- Holds the lower end of the upright pin on which a walk-behind carrier's steering yoke turns. Also supports the front of a skid plate.
- Datum: the pin's axis. The pin is 15.9 mm in diameter.
- Welded root: a flat steel plate 90 mm wide, its face 30 mm behind the axis.
- The yoke's post, 30 mm across, turns just above.
- Two M8 screws come up from the skid plate, 18 mm behind the axis and 28 mm to each side.
- Push rods move above, their inner edges 58 mm to each side.
- Steering pushes the pin fore and aft with up to 4.5 kN here.
- It hangs low, among stones and stumps. One for each machine, 100 a year.

The load lies in the plane of a flat plate, so I cut the lug by laser from 8 mm S355 and weld its rear edge to the plate behind. The pin then presses with 4.5 kN / (15.9 × 8) = 35 MPa.

The root is 84 mm wide. That leaves 3 mm on each side of the 90 mm plate for the weld, makes room for the two skid screws, and stays inside the push rods. Ahead of the screws it tapers to a rounded nose, with 12 mm of metal in front of the pin hole.

The pin hole is 16 mm and finished in a jig, since it must line up with the pin's upper support. The screw holes are threaded M8 through the plate, so no nuts are needed where a hand can't reach.

The part in CadQuery (millimetres):

```python
"""Lower steering lug."""

import cadquery as cq

SIDES = (-1, 1)  # right, left
PIN = 16
CASE_FRONT = 1390
STEER_U = 1428

NOSE_FACE = CASE_FRONT + 8 - STEER_U
SKID_SCREWS = [(1410, s * 28) for s in SIDES]

result = (
    cq.Workplane("XY")
    .polyline([(NOSE_FACE, -42), (-4, -42), (20, -12), (20, 12), (-4, 42), (NOSE_FACE, 42)])
    .close()
    .extrude(8 / 2, both=True)
    .edges("|Z").filter(lambda e: abs(e.Center().x + 4) < 0.1).fillet(6)
    .edges("|Z and >X").fillet(16)
    .faces(">Z").workplane(origin=(0, 0, 0))
    .hole(PIN)
    .pushPoints([(u - STEER_U, y) for u, y in SKID_SCREWS])
    .hole(8)
)
```
